A spray gun is clamped to a 35 mm tube between two halves. The upper one exists, and I need the lower one, which must come away downward with the tube left in place.

Measure from the tube's axis, y down and x across. The upper half is 66 mm across the tube and 45 mm along it, and its split face is 1 mm above the axis. It has M6 threads at x = ±25, at mid-length, from the split face to 17 mm above the axis. Keep 2 mm between the two split faces.

Each screw will be tightened to about 5 kN, and the pair has to stop the gun from turning about the tube under 15 N m. Operators loosen it from below with a hexagon key, often with gloves on, and wipe it with thinner. Two per machine; 300 a year.

The cap mirrors the outline of the half above, 66 × 45 mm, so the grip is even along the tube. It is milled from 6061-T6, which thinner doesn't harm.

It reaches 24 mm below the axis and leaves 6.5 mm of metal under the tube. If the tube fits evenly, that section carries one screw's pull, 5,000 / (6.5 × 45) = 17 N/mm². It also bends, since the screw stands 25 − 20.75 = 4.25 mm further from the axis than the section's middle: 6 × 5,000 × 4.25 / (45 × 6.5²) = 67 N/mm². Together that is 84 N/mm², well below the alloy's yield point of about 240. A cap that reached only 22 mm below the axis would have 4.5 mm under the tube, which would bear 5,000 / (4.5 × 45) + 6 × 5,000 × 5.25 / (45 × 4.5²) = 198 N/mm² and begin to yield at about 6 kN a screw. Tightening easily strays that far from 5 kN.

The screws pass 6.6 mm holes. Their heads sit in 11 mm counterbores, 9 mm deep, so a 6 mm head is sunk and can't catch a glove. With 15 mm between head seat and axis, an M6 × 25 screw gets 9 mm of thread in the upper half, one and a half diameters. The lower edges are rounded to 1.5 mm. The side faces are plain, since a small blind hole there would fill with paint that a cloth can't wipe out.

CAD program (FreeCAD, mm):

```python
"""Tube cap."""

import FreeCAD as App
import Part
from FreeCAD import Vector

CLEAR = {3: 3.4, 4: 4.5, 5: 5.5, 6: 6.6, 8: 9, 10: 11}
TUBE_D = 35
SPLIT = 2
SADDLE_W = 45
SADDLE_D = 66
TUBE_CAP_H = 24
SADDLE_SCREW = 25
TUBE_CAP_GRIP = 15


def discs(points, diameter, y):
    """Cylinders along +y, starting at height y."""
    return [
        Part.makeCylinder(diameter / 2, TUBE_CAP_H, Vector(px, y, pz), Vector(0, 1, 0))
        for px, pz in points
    ]


w = SADDLE_D / 2
p = Part.makeBox(SADDLE_D, TUBE_CAP_H - SPLIT / 2, SADDLE_W, Vector(-w, SPLIT / 2, -SADDLE_W / 2))
corners = [
    e for e in p.Edges
    if abs(abs(e.CenterOfMass.x) - w) < 1e-6 and abs(e.CenterOfMass.y - TUBE_CAP_H) < 1e-6
]
p = p.makeFillet(1.5, corners)

p = p.cut(Part.makeCylinder(TUBE_D / 2, SADDLE_W + 2, Vector(0, 0, -SADDLE_W / 2 - 1)))

screws = [(s * SADDLE_SCREW, 0) for s in (-1, 1)]
for hole in discs(screws, CLEAR[6], 0) + discs(screws, 11, TUBE_CAP_GRIP):
    p = p.cut(hole)

result = p.removeSplitter()
Part.show(result)
```
